We need 50,000 small crown gears a year for a toy car, to pass the drive from an upright shaft to a level wheel axle that crosses under it. The shaft's end is 2 mm across and 3.6 mm long, with a straight knurl whose crests stand 0.04 mm proud, below a 3 mm shoulder that lies 6.2 mm above the axle's centre. On the axle sits a pinion of 12 teeth, module 0.6, from 2.6 to 4.9 mm beside the shaft's axis, and the gear should have 13 teeth to suit it. The turret round them, free on the shaft, has its ceiling 0.1 mm above the shoulder and hangs on this gear when the car is lifted. The axle can rise and fall by a few tenths. The shaft gives up to 25.6 mN·m if a child holds the wheels.

Light load, sliding teeth and no upkeep point to acetal, moulded with the teeth in one half of the tool. The disc is 9.8 mm across and 1.2 mm thick, with 13 teeth on its underside between radii of 4.0 and 4.9 mm, over the pinion's outer part.

Because the axle moves up and down, the teeth are pointed: 0.2 mm wide at the tip and 1.3 to 1.4 mm at the root, so that they find their gaps at any depth. They stand 1.3 mm high. At stall a tooth takes about 25.6 / 4.4 = 6 N; at its tip that gives some 30 MPa at the root, which acetal bears.

The bore, 1.98 mm, grips the shaft's plain diameter with 1% stretch. That grip slackens as acetal creeps, so the knurl's crests, which bite into the bore, carry the torque. A 5 mm hub on top stops on the shoulder and catches the turret when the car is lifted; the 4 mm hub below adds length to the grip and clears the pinion.

The model, in build123d:

```python
"""Crown gear. Teeth down; z = 0 is the pitch plane."""

from math import radians, tan
from build123d import *

SHAFT_D = 2.0
GEAR_GRIP = 0.02
GEAR_BORE = SHAFT_D - GEAR_GRIP
PRESS_FLARE = tan(radians(20))  # the lead-in of a pressed bore is steep, and leaves a face for the shoulder
LEAD_IN = 0.3
DRAFT = 0.6
SLOPE = tan(radians(DRAFT))
WALL, BLEND = 1.2, 0.4
HUB_D = 4.0
THRUST_HUB_D = 5.0  # the hub that stops on the shaft's shoulder
CROWN_TEETH = 13
CROWN_LEVELS = (-0.3, 0.25, 1.0)  # tip, knee and root above the pitch plane
CROWN_SECTIONS = ((4.0, (0.2, 1.0, 1.3)), (4.9, (0.2, 0.7, 1.4)))  # radius, and a tooth's widths at those levels
CROWN_ROOT, CROWN_DISC_D, CROWN_HUB = CROWN_LEVELS[-1], 2 * CROWN_SECTIONS[-1][0], (-1.0, 2.6)
UP = (Align.CENTER, Align.CENTER, Align.MIN)


def boss(d, z0, z1, blend=0.0):
    """A round boss, d across at its free end z1, with draft toward its root z0 and a blend there."""
    root, way = d / 2 + abs(z1 - z0) * SLOPE, 1 if z1 > z0 else -1
    with BuildPart() as part:
        with BuildSketch(Plane.XZ):
            with BuildLine():
                Polyline((root + blend, z0), (0, z0), (0, z1), (d / 2, z1), (root, z0 + way * blend))
                if blend:
                    RadiusArc((root, z0 + way * blend), (root + blend, z0), -way * blend)
            make_face()
        revolve(axis=Axis.Z)
    return part.part


def bore(d, z0, z1, lead=(LEAD_IN, LEAD_IN), land=None, flare=1.0):
    """A hole from z0 up to z1, with a lead-in at either mouth. Above the height land it widens by the draft."""
    r = d / 2
    top = r if land is None else r + (z1 - lead[1] - land) * SLOPE
    low = [(r + flare * lead[0], z0), (r, z0 + lead[0])] if lead[0] else [(r, z0)]
    waist = [(r, land)] if land is not None and land > z0 else []
    high = [(top, z1 - lead[1]), (top + flare * lead[1], z1)] if lead[1] else [(top, z1)]
    with BuildPart() as part:
        with BuildSketch(Plane.XZ):
            Polygon((0, z0), *low, *waist, *high, (0, z1), align=None)
        revolve(axis=Axis.Z)
    return part.part


with BuildPart() as tooth:
    for radius, widths in CROWN_SECTIONS:
        with BuildSketch(Plane.YZ.offset(radius)):
            flank = [(width / 2, z) for width, z in zip(widths, CROWN_LEVELS)]
            Polygon(*flank, *[(-y, z) for y, z in flank[::-1]], align=None)
    loft(ruled=True)
    Cylinder(CROWN_DISC_D / 2, CROWN_DISC_D, rotation=(0, 0, 180), mode=Mode.INTERSECT)
with BuildPart() as part:
    with Locations((0, 0, CROWN_ROOT)):
        Cylinder(CROWN_DISC_D / 2, WALL, rotation=(0, 0, 180), align=UP)
    with PolarLocations(0, CROWN_TEETH):
        add(tooth.part)
    add(boss(HUB_D, CROWN_ROOT, CROWN_HUB[0], BLEND))
    add(boss(THRUST_HUB_D, CROWN_ROOT + WALL, CROWN_HUB[1], BLEND / 2))
    add(bore(GEAR_BORE, *CROWN_HUB, (0, LEAD_IN), flare=PRESS_FLARE), mode=Mode.SUBTRACT)

result = part.part
```
